A flat metal lid closes the electronics hatch in the underside of an outdoor camera head, and this piece keeps rain out of the joint. It lies in a rebate 37 × 70 mm with 3 mm corners and 1.35 mm deep, around a 31 × 64 mm opening, all on one centre; four lands of 3.8 mm diameter, on a 29 × 62 mm rectangle, rise through the rebate to carry the lid and its M2 screws, and the casting keeps a 3.6 mm radius of floor round each. The lid closes metal to metal on lands and rim, crews open it for repairs, and 30 heads a year need one each.

The lid stops on metal, so the rebate's depth alone sets the squeeze. Closed-cell foam 2 mm thick is pressed to 1.35 mm, by a third. That is enough to follow the casting's floor, yet soft enough that four M2 screws close it.

The outline is 36.6 × 69.6 mm, 0.2 mm inside the rebate all round, so it drops in without buckling. The inside follows the hatch, which leaves a strip 2.8 mm wide along the sides. At the corners the foam widens round each land, with a 3.9 mm hole. About 1.8 mm of foam passes outside each hole, against water from the rim, and 1.65 mm passes inside it, against water that creeps through the lid past a screw, so the seal isn't broken at the screws, and the lands keep the piece in place while the lid goes on.

It is laser-cut from sheet, which needs no die at this number and makes a spare easy to cut.

CAD program (CadQuery, mm):

```python
"""Bridge gasket."""

import cadquery as cq

EDGE_R = 4
BOX_W = 39
BOX_L = 72
LOBE_R = 3.6
BOX_OPENING = (31, 64)
PLATE_SCREWS = (29, 62)
GASKET_T = 2
REBATE_RIM = 1
LAND_WALLS = 1.8
UP = (True, True, False)


def corners(width, length):
    return [(x * width / 2, y * length / 2) for x in (-1, 1) for y in (-1, 1)]


def lobed_opening(opening, screws, height):
    """A hatch whose corners leave a lobe round each screw."""
    lobes = (
        cq.Workplane("XY")
        .pushPoints(corners(screws[0] + 2 * LOBE_R, screws[1] + 2 * LOBE_R))
        .rect(4 * LOBE_R, 4 * LOBE_R)
        .extrude(height)
        .edges("|Z")
        .fillet(LOBE_R)
    )
    return cq.Workplane("XY").rect(*opening).extrude(height).cut(lobes)


def rebate_plate(width, length, radius, height, play=0):
    inset = REBATE_RIM + play
    return (
        cq.Workplane("XY")
        .box(width - 2 * inset, length - 2 * inset, height, centered=UP)
        .edges("|Z")
        .fillet(radius - inset)
    )


size = (BOX_W, BOX_L, EDGE_R)
opening = BOX_OPENING
screws = PLATE_SCREWS
screw_d = 2

result = (
    rebate_plate(*size, GASKET_T, 0.2)
    .cut(lobed_opening(opening, screws, GASKET_T))
    .pushPoints(corners(*screws))
    .circle((screw_d + LAND_WALLS + 0.1) / 2)
    .cutBlind(GASKET_T)
)
```
